A robot's knee is bent and straightened by two links that push and pull on a cross pin in the shank. Measured from the knee's middle plane, each link is 9 mm thick, centred at 52 mm, and swings on a bush of 10 mm bore. Outside it stands a cheek from 57 to 67 mm with a reamed hole of 8.02 mm, with a lead-in of 0.3 mm at its mouth. The links load it with up to 4,800 N together, and they must stay in line without any clips. Four pins a year.

Each link loads the pin with 2,400 N, and the cheek carries that close beside it. At the cheek's face the bending moment is 2,400 × 4.75 mm = 11.4 N m, which gives an 8 mm journal about 230 MPa. At the inner end of the 10 mm seat it is about 240 MPa. That calls for a tough steel, so I take 42CrMo4.

The pin steps down outward. Its middle is 14 mm thick up to 47 mm from the centre, then come the link seats at 9.98 mm, then the ends at 7.99 mm. The first shoulder keeps each link from wandering inward, and the second bears on the cheek, so the cheeks hold the pin and nothing needs a clip.

Sharp inner corners at these steps can treble the stresses there, and the push and pull of the links could then start a crack. Each corner therefore has a radius: 0.3 mm at the 14 mm middle, and 0.2 mm at the cheeks, where the lead-in of the hole clears it. Even then the stresses in the corners are about 2.2 times those above, 510 to 530 MPa. So the steel must be quenched and tempered to at least 1,100 MPa, of which it bears about half, 550 MPa, in endless push and pull.

The ends reach 66.5 mm, just inside the cheeks' outer faces. All four seats are ground in one holding, so that both links swing on one line.

The model, in CadQuery:

```python
"""Knee pin. Carries both links, and is held between the cheeks by its shoulders."""

import cadquery as cq

CROSSHEAD_X = 47
LINK_PIN = 10
SPINE_X = 57


def turned(radius, z, lead_in=0.3):
    """A cylinder from -z to z with a chamfer at both ends."""
    return cq.Workplane("XY").cylinder(2 * z, radius).edges("%CIRCLE").chamfer(lead_in)


p = (
    turned(7, CROSSHEAD_X)
    .union(turned(LINK_PIN / 2 - 0.01, SPINE_X))
    .union(turned(3.995, SPINE_X + 9.5))
)
for r, z, radius in ((LINK_PIN / 2 - 0.01, CROSSHEAD_X, 0.3), (3.995, SPINE_X, 0.2)):  # the inner corners, where a crack could start
    p = (
        p.edges("%CIRCLE")
        .filter(lambda e: abs(e.radius() - r) + abs(abs(e.Center().z) - z) < 0.01)
        .fillet(radius)
    )

result = p
```
